- Position: under the nose of a camera drone. The tray hangs from the belly and carries the camera's mount on four rubber dampers.
- Datum: the mount's vertical axis, at the belly's flat underside; y toward the tail.
- Belly threads: M3, 5.5 deep, at x ±34, y −42 and y +28.
- Mount: a flange 64 mm across and 3 thick, with a 28 mm spigot that passes down through the tray and must sway freely.
- Dampers: 10 mm high, M3 threads at both ends, on a 54 mm circle at 0, 90, 180 and 270°. They stand between tray and flange.
- Room: a step in the belly starts at y +41; the nose ends at y −76.
- Load: camera and gimbal up to 1.5 kg; 50 N pull in handling.
- Rain and spray from outside. 100 a year.

The dampers stand on the tray's floor and the flange rides on top of them, so the floor has to hang low enough for both. With the tray 18.7 mm deep and its floor 2.5 mm thick, 3.2 mm stay free above the flange for movement.

A dish with tall screw bosses suits powder printing in PA12, open side up. It needs no tool at 100 a year.

The hole for the spigot is 34 mm, 3 mm clear all round. The walls are 2.5 mm and stop at y +38, short of the belly's step. The front is bowed.

The belly screws go up through four bosses, 11.5 mm across. Their heads sit deep inside, on 3.5 mm of nylon, so short M3 x 8 screws will do. The bosses stay at least 6 mm clear of the flange. A 50 N pull spreads to 12.5 N at each damper.

The model, in CadQuery:

```python
"""Damper tray, z up. The brief's datum lies at x 0, y -95, z -21.3 here."""

import cadquery as cq

BODY_BOTTOM = -18
COVER_T = 2
RIM_H = 1.3
COVER_LAND = BODY_BOTTOM - RIM_H
COVER_UNDER = COVER_LAND - COVER_T
GIMBAL_Y = -95
CHIN_X, CHIN_ENDS, CHIN_BOTTOM, CHIN_WALL, CHIN_GRIP = 42, (-152, -57), -40, 2.5, 3.5
CHIN_SCREWS = [(34, -137), (34, -67)]  # each also mirrored
DAMPER_PCD = 54
MOUNT_SPIGOT_D = 28

screws = CHIN_SCREWS + [(-x, y) for x, y in CHIN_SCREWS]

tray = (
    cq.Workplane("XY", origin=(0, 0, CHIN_BOTTOM))
    .moveTo(CHIN_X, CHIN_ENDS[0] + 6)
    .lineTo(CHIN_X, CHIN_ENDS[1])
    .lineTo(-CHIN_X, CHIN_ENDS[1])
    .lineTo(-CHIN_X, CHIN_ENDS[0] + 6)
    .threePointArc((0, CHIN_ENDS[0] - 2), (CHIN_X, CHIN_ENDS[0] + 6))
    .close()
    .extrude(COVER_UNDER - CHIN_BOTTOM)
    .edges("|Z")
    .fillet(9)
    .faces(">Z")
    .shell(-CHIN_WALL)
    .faces("<Z")
    .edges()
    .chamfer(1.5)
)

bosses = (
    cq.Workplane("XY", origin=(0, 0, CHIN_BOTTOM + 1))
    .pushPoints(screws)
    .circle(11.5 / 2)
    .extrude(COVER_UNDER - CHIN_BOTTOM - 1)
)

result = (
    tray.union(bosses)
    .pushPoints(screws)
    .circle(3.4 / 2)
    .cutThruAll()
    .pushPoints(screws)
    .circle(6.5 / 2)
    .cutBlind(COVER_UNDER - CHIN_GRIP - CHIN_BOTTOM)
    .pushPoints([(0, GIMBAL_Y)])
    .circle((MOUNT_SPIGOT_D + 6) / 2)
    .cutThruAll()
    .center(0, GIMBAL_Y)
    .polarArray(DAMPER_PCD / 2, 0, 360, 4)
    .circle(3.4 / 2)
    .cutThruAll()
)
```
